If power fails, a firefighter must be able to aim the monitor by hand, in wet gloves. Please design the grip for the end of each worm shaft.

The shaft is 12 mm in diameter and stands 22 mm out of the gear case. From its end, a flat 18 mm long is milled 4.5 mm from the axis. Closer to the case the shaft is round, where a seal runs. The case's end face is about 40 × 42 mm.

Allow for 1.5 N m of hand torque in both directions. The grip turns with the worm whenever the motor runs, so it must have no arm or edge that could catch a sleeve or a cable. It has to come off for a change of seal. Two per robot, 120 a year.

A crank would give more torque but would swing round with the motor, so I make a plain round knob. At 40 mm in diameter it is about the size of the case's end, and 1.5 N m needs 1.5 / 0.02 = 75 N at the rim.

Wet gloves slip on a smooth cylinder. Six flutes, each cut 3 mm deep with a 16 mm cutter, give the fingers a hold, and both rims are rounded to 4 mm, which reaches 1 mm further in than the flutes' floors. The cutter leaves sharp edges, of about 120° along the knob and down to 104° at its ends, which could catch a sleeve. So each flute's edge is rounded to 0.5 mm all the way round before the knob is anodised.

The knob is 20 mm long and leaves a small gap to the case. An M5 set screw halfway along bears on the shaft's flat. Its hole lies on a land between two flutes, and a 10 mm screw ends below the surface. One screw frees the knob for a new seal.

It is turned from 6061-T6 bar, fluted on the mill, where the flutes' edges are rounded too, cross tapped and anodised.

CAD program (CadQuery, mm):

```python
"""Hand knob."""

import cadquery as cq

WORM_JOURNAL = 12
KNOB_D = 40
KNOB_L = 20
KNOB_FLUTES, FLUTE_D, FLUTE_DEEP = 6, 16, 3
ROUND, CHAMFER = 4, 0.4

# Half the section, as (radius, height)
knob = (
    cq.Workplane("XZ")
    .moveTo(WORM_JOURNAL / 2 + CHAMFER, 0)
    .lineTo(KNOB_D / 2 - ROUND, 0)
    .tangentArcPoint((ROUND, ROUND))
    .lineTo(KNOB_D / 2, KNOB_L - ROUND)
    .tangentArcPoint((-ROUND, ROUND))
    .lineTo(WORM_JOURNAL / 2 + CHAMFER, KNOB_L)
    .lineTo(WORM_JOURNAL / 2, KNOB_L - CHAMFER)
    .lineTo(WORM_JOURNAL / 2, CHAMFER)
    .close()
    .revolve(360, (0, 0, 0), (0, 1, 0))
)

flutes = (
    cq.Workplane("XY")
    .polarArray((KNOB_D + FLUTE_D) / 2 - FLUTE_DEEP, 180 / KNOB_FLUTES, 360, KNOB_FLUTES)
    .circle(FLUTE_D / 2)
    .extrude(KNOB_L)
)
knob = knob.cut(flutes)

# The rounding runs on from the flutes' straight edges round both ends; lines at y = 0 are only seams of the round faces
knob = knob.edges("|Z").filter(lambda e: abs(e.Center().y) > 1).fillet(0.5)

bore = cq.Workplane("YZ", origin=(0, 0, KNOB_L / 2)).circle(5 / 2).extrude(KNOB_D / 2)
result = knob.cut(bore)
```
